Right front upright of a robot's cabinet, between floor plate and roof, 677 mm apart; it guides two sliding doors. Datum: foot of its inner face, x outward, y from the robot's centre. Rails 9 mm wide seat at x = 10, y = −145 (M3 at heights 201, 281, 361, 421, 481) and y = −70 (81, 181, 281, 381, 461). Buffers and switches take M3 on the same lines: 25, 126, 516, 587 and 25, 66, 516, 627. M5 screws enter both ends there at x = 5. Shaft bearings, 16 mm with a 4 mm seat, sit at y = −108 and −33, height 301, under 100 N. M4 shelf screws pass at y = −129 and −54, height 313. A cover takes M3 at y = −109, heights 26, 145, 264, 338, 487, 636. Close the view from the bay's mouth, y = −207, to a door carrier sliding at x = 20.

Nearly everything here runs straight from floor to roof, so one extruded section can do most of the work and leave only holes to machine.

- A 4 mm web carries shelf, cover and bearings. Its thickness equals the bearing's seat.
- Two ribs, 12 mm wide, rise to x = 10 and seat the rails. They are deep enough for the M3 rail screws, and leave 2.5 mm beside the M5 threads in their ends.
- Forward of the web a 2.5 mm jamb runs to the bay's mouth. A fin reaches out to x = 18.5, which leaves 1.5 mm to the moving carrier.

The bearing seats are reamed 0.01 mm under size for a light press fit. Both lie in one piece with the rail seats, so the shafts keep their distance from the racks. The bar is 6063-T6, which extrudes well in thin sections, and is anodised black because guests see the jamb.

The model, in FreeCAD:

```python
"""Right upright."""

import FreeCAD as App
import Part
from FreeCAD import Vector

length = 490
corner = 75
end_y = length / 2
corner_y = end_y - corner
wall = 3
sides = (-1, 1)
clear = {3: 3.4, 4: 4.5, 5: 5.5, 6: 6.6}  # ISO 273 medium
coarse = {3: 0.5, 4: 0.7, 5: 0.8, 6: 1}  # ISO 261 pitches
medium = 3
sill_top = 272
skin_y, skin_top = -corner_y + 1.5, 919
jamb_t = 2.5
upper_travel = 320
lower_travel = 260
floor_z = sill_top - wall - medium
floor_top = floor_z + medium
bearing_tight = 0.01
bay_y = -207
shelf_screw_z = 582
shelf_screw_ys = (-129, -54)
roof_z = 946
upright_x, upright_web, seat_x, port_x = 167, 4, 177, 172
upright_l = roof_z - floor_top
port_thread = (11, 14)
block_h = 10
block_l = 40
block_pitch = 80
block_x = seat_x + block_h
module = 1.5
pinion_teeth = 18
pinion_r = module * pinion_teeth / 2
rack_line_y = 23.5
shaft_z = 570
bearing_d = 16
buffer_d = 10
carrier_gap = 1.5
cover_screw_y = -109
cover_spans = {"Lower": (sill_top + 3, shaft_z - 17), "Upper": (shaft_z + 17, skin_top + 6)}
cover_screw_zs = {name: (bottom + 20, (bottom + top) / 2, top - 20) for name, (bottom, top) in cover_spans.items()}
doors = {
    "Lower": dict(rail_y=-145, block_z=460, travel=lower_travel,
                  rail_screws=(-120, -40, 40, 100, 160), switch_zs=(294, 856)),
    "Upper": dict(rail_y=-70, block_z=720, travel=-upper_travel,
                  rail_screws=(-210, -110, -10, 90, 170), switch_zs=(294, 896)),
}
for door in doors.values():
    door["shaft_y"] = door["rail_y"] + rack_line_y + pinion_r
    door["rail_l"] = abs(door["travel"]) + block_pitch + block_l
    door["rail_z"] = door["block_z"] + door["travel"] / 2
    door["buffer_zs"] = [door["rail_z"] + s * (door["rail_l"] + buffer_d) / 2 for s in sides]


def bar(x0, x1, y0, y1):
    """Upright-long bar over a rectangle of the section."""
    return Part.makeBox(x1 - x0, y1 - y0, upright_l, Vector(x0, y0, 0))


def drill(shape, points, d):
    """Holes along x through web and ribs, each at (y, height)."""
    reach = seat_x - upright_x + 2
    return shape.cut([Part.makeCylinder(d / 2, reach, Vector(-1, y, z - floor_top), Vector(1, 0, 0)) for y, z in points])


def blind_thread(shape, point, inward, d, tapped, drilled):
    """Tapped blind hole in a face, ending in its drill's point."""
    core = (d - coarse[d]) / 2
    shape = shape.cut(Part.makeCylinder(d / 2, tapped, point, inward))
    shape = shape.cut(Part.makeCylinder(core, drilled, point, inward))
    return shape.cut(Part.makeCone(core, 0, 0.6 * core, point + inward * drilled, inward))


def tap_ends(shape, ys):
    for z, inward in ((0, Vector(0, 0, 1)), (upright_l, Vector(0, 0, -1))):
        for y in ys:
            shape = blind_thread(shape, Vector(port_x - upright_x, y, z), inward, 5, *port_thread)
    return shape


def seat_screw_zs(door, switches):
    return [door["rail_z"] + z for z in door["rail_screws"]] + door["buffer_zs"] + list(door["switch_zs"] if switches else [])


def front_upright(switches):
    """An extruded web with two ribs that seat the rails and take the end screws. Its front is the bays' jamb, from the liners to the lower carrier. Origin: the foot of its inner face."""
    rib = seat_x - upright_x
    web = bar(0, upright_web, -160, -16)
    ribs = [bar(0, rib, d["rail_y"] - 6, d["rail_y"] + 6) for d in doors.values()]
    jamb = [
        bar(upright_web - jamb_t, upright_web, bay_y, -160),
        bar(upright_web, block_x - carrier_gap - upright_x, skin_y, skin_y + jamb_t),
    ]
    upright = web.multiFuse(ribs + jamb).removeSplitter()
    upright = upright.makeFillet(0.6, [e for e in upright.Edges if e.BoundBox.ZLength > upright_l / 2])

    upright = tap_ends(upright, [d["rail_y"] for d in doors.values()])
    upright = drill(upright, [(y, shelf_screw_z) for y in shelf_screw_ys], clear[4])
    upright = drill(upright, [(cover_screw_y, z) for zs in cover_screw_zs.values() for z in zs], 3)
    for d in doors.values():
        upright = drill(upright, [(d["rail_y"], z) for z in seat_screw_zs(d, switches)], 3)
        upright = drill(upright, [(d["shaft_y"], shaft_z)], bearing_d - bearing_tight)  # F688 seat, N7
    return upright


result = front_upright(switches=True)
Part.show(result)
```
